A push cap is needed for the side switches of a handheld-size controller, 6,000 a year. It works through a 1.5 mm wall, in an opening 7.4 mm wide and 6.2 mm high with round ends, and must not fall out either way. Measured inward from the wall's inner face, the switch's plunger starts at 1.25 mm and clicks at 1.45 mm, and the circuit board's edge stands at 1.7 mm as a firm stop. Beside the opening's centre a corner post begins 4 mm away, and a ceiling lies 4.5 mm above. The switch's own spring returns the cap, which pupils press with a fingertip.

A flange behind the wall keeps the cap captive, but there is little room for it sideways: the post is only 4 mm from the centre and the opening already takes 3.7 mm of that. So the flange holds above and below. It is 8.2 mm high, 1 mm more than the opening at each edge, and just 6 mm wide.

The flange is 1 mm thick. That leaves 0.25 mm of free play before the plunger, so the cap cannot hold the switch down by itself. The click comes after 0.45 mm, and the board's edge stops the cap at 0.7 mm, before a hard push harms the switch.

The cap itself is 7 × 5.8 mm, with 0.2 mm of play all round, and its round-ended shape limits its twist to under 20°. It is 1.9 mm high, so it stands slightly proud of the wall and can be felt. Its edge is rounded by 0.4 mm.

ABS does for such light duty, and a simple mould parts at the flange's face.

CAD program (CadQuery, mm):

```python
"""Key. A cap along +z; its flange lies behind the wall, and presses a side switch on the controller board."""

import cadquery as cq

KEY, KEY_H = (7, 5.8), 1.9
KEY_FLANGE = (6, 8.2, 1)

flange = cq.Workplane("XY").rect(*KEY_FLANGE[:2]).extrude(-KEY_FLANGE[2]).edges("|Z").fillet(1)

key = (
    cq.Workplane("XY")
    .slot2D(*KEY)
    .extrude(KEY_H)
    .faces(">Z")
    .edges()
    .fillet(0.4)
    .union(flange)
)

result = key
```
